A camera gimbal's roll and tilt shafts each turn in a pair of ball bearings, held between two plates. This part keeps the pair in line; 600 a year.

Datum: midway between the plates' inner faces, which are at z = ±15.5; z runs along the shaft toward its pulley.
- Plate at -z: 1.52 mm thick, reamed 24 mm hole.
- Plate at +z: 1.9 mm thick, laser-cut 24 mm hole, three M3 clearance holes on a 31 mm circle, screws from outside.
- Bearings: 6801 (12 × 21 × 5 mm), static rating 1.04 kN. A 14.5 mm sleeve between their inner rings is cut to suit.
- The shaft's flange begins at z = -21.4, the pulley at z = 29.4.
- Between the plates, a tube ends 21 mm from the axis.
- Worst load: 234 N across the shaft at z = -159, in a landing.

The overhung load decides the bearing span. With bearings flush with the plates' outer faces, 29.4 mm apart, the front one would carry about 1.4 kN, above its rating. So I let the housing stand 3.4 mm out of one plate and 10 mm out of the other. That sets them 42.8 mm apart and brings the load down to 1.0 kN, just inside, with 1 and 2 mm left to flange and pulley.

It is turned from 6061 bar. A 23.96 mm spigot fits the reamed plate closely, and that plate closes on a 28 mm shoulder. The other spigot is 23.86 mm, since a laser-cut hole is less exact. The flange beside it is milled to three tapped ears, which saves weight and stays at least 2 mm clear of the tube.

Between the plates the body narrows to 17.5 mm over a 15 mm bore. It sees under 30 MPa there, and the bore keeps the sleeve within 0.25 mm of centre for the shaft to enter.

The model, in OpenSCAD:

```openscad
// Bearing housing. Keeps both bearings of the roll or tilt pivot in line and wide apart. Its flange is screwed to the plate at +z; the plate at -z closes on its shoulder.

$fn = 96;
eps = 0.01;

PLATE = 1.9;
HALF = 15.5;  // from the datum to each plate's inner face
FACE = HALF + PLATE;
LEAD_IN = 0.3;
PILOT_PLAY = 0.14;  // of a spigot in a routed or laser-cut hole
REAMED_PLAY = 0.04;  // and in a reamed one
BEARING_OD = 21;
BEARING_W = 5;
BEARING_PRESS = 0.012;  // M6 in the housing; lips, spacer and shaft nut carry the thrust
HOUSING_NOSES = [3, 10];  // toward the shaft's flange, beyond z = -FACE (so the housing ends 3.4 beyond the thinner plate there), and toward the pulley, beyond z = FACE: the wide span bears the overhung camera in a landing
HOUSING_FROM = -FACE - HOUSING_NOSES[0];
HOUSING_TO = FACE + HOUSING_NOSES[1];
CARRIER_PILOT_D = 24;
CARRIER_H = 6;
CARRIER_LIP_D = 18.5;
CARRIER_PCD = 31;
END_FLOAT = 0.1;  // the spacer is longer than the housing between its lips, so the shaft nut never loads the balls
HOUSING_SHOULDER = [28, 1.5];
HOUSING_WAIST = 17.5;
HOUSING_WEB = 1.4;
HOUSING_BORE = 15;  // keeps the spacer in the way of the shaft's nose
EAR_D = 7;  // of the flange: an ear's diameter,
EAR_ROOT = 7;  // the fillet at its root,
EAR_RIM = 1;  // and the rim between the ears
SCREW_HOLE = 3;

cup = HOUSING_FROM + CARRIER_H + HOUSING_WEB;
flange = FACE - CARRIER_H;

module at_screws() {
    for (a = [60, 180, 300])
        rotate(a) translate([CARRIER_PCD / 2, 0]) children();
}

// A flange: a narrow rim round a pilot, with an ear for each screw.
module eared(pilot_d) {
    offset(r = -EAR_ROOT) offset(r = EAR_ROOT) {
        circle(pilot_d / 2 + EAR_RIM);
        at_screws() circle(EAR_D / 2);
    }
}

// The bearing seat at one end, from its mouth inward.
function seat(end, inward, floor_z) =
    let (r = (BEARING_OD - BEARING_PRESS) / 2,
         lip = CARRIER_LIP_D / 2,
         bore = HOUSING_BORE / 2,
         depth = BEARING_W + END_FLOAT / 2,
         c = LEAD_IN)
    [
        [r + c + eps, end - inward * eps],
        [r, end + inward * c],
        [r, end + inward * depth],
        [lip, end + inward * depth],
        [lip, floor_z],
        [bore + c, floor_z],
        [bore, floor_z + inward * c]
    ];

module outside() {
    close = (CARRIER_PILOT_D - REAMED_PLAY) / 2;
    pilot = (CARRIER_PILOT_D - PILOT_PLAY) / 2;
    body = CARRIER_PILOT_D / 2;
    shoulder = HOUSING_SHOULDER[0] / 2;
    waist = HOUSING_WAIST / 2;
    c = LEAD_IN;

    rotate_extrude() polygon([
        [0, HOUSING_FROM],
        // from the shoulder's end up to the flange
        [close - c, HOUSING_FROM],
        [close, HOUSING_FROM + c],
        [close, -HALF],
        [shoulder, -HALF],
        [shoulder, HOUSING_SHOULDER[1] - HALF],
        [body, HOUSING_SHOULDER[1] - HALF],
        [body, cup],
        [waist, cup],
        [waist, flange + HOUSING_WEB],
        // from the flange to the pulley's end
        [pilot, flange + HOUSING_WEB],
        [pilot, HOUSING_TO - c],
        [pilot - c, HOUSING_TO],
        [0, HOUSING_TO]
    ]);
}

module inside() {
    near_seat = seat(HOUSING_FROM, 1, cup - HOUSING_WEB);
    far_seat = seat(HOUSING_TO, -1, flange + HOUSING_WEB);

    rotate_extrude() polygon(concat(
        [[0, HOUSING_FROM - eps]],
        near_seat,
        [for (i = [len(far_seat) - 1 : -1 : 0]) far_seat[i]],
        [[0, HOUSING_TO + eps]]
    ));
}

difference() {
    union() {
        outside();
        translate([0, 0, flange])
            linear_extrude(CARRIER_H - PLATE)
                difference() {
                    eared(CARRIER_PILOT_D);
                    at_screws() circle(SCREW_HOLE / 2);
                }
    }
    inside();
}
```
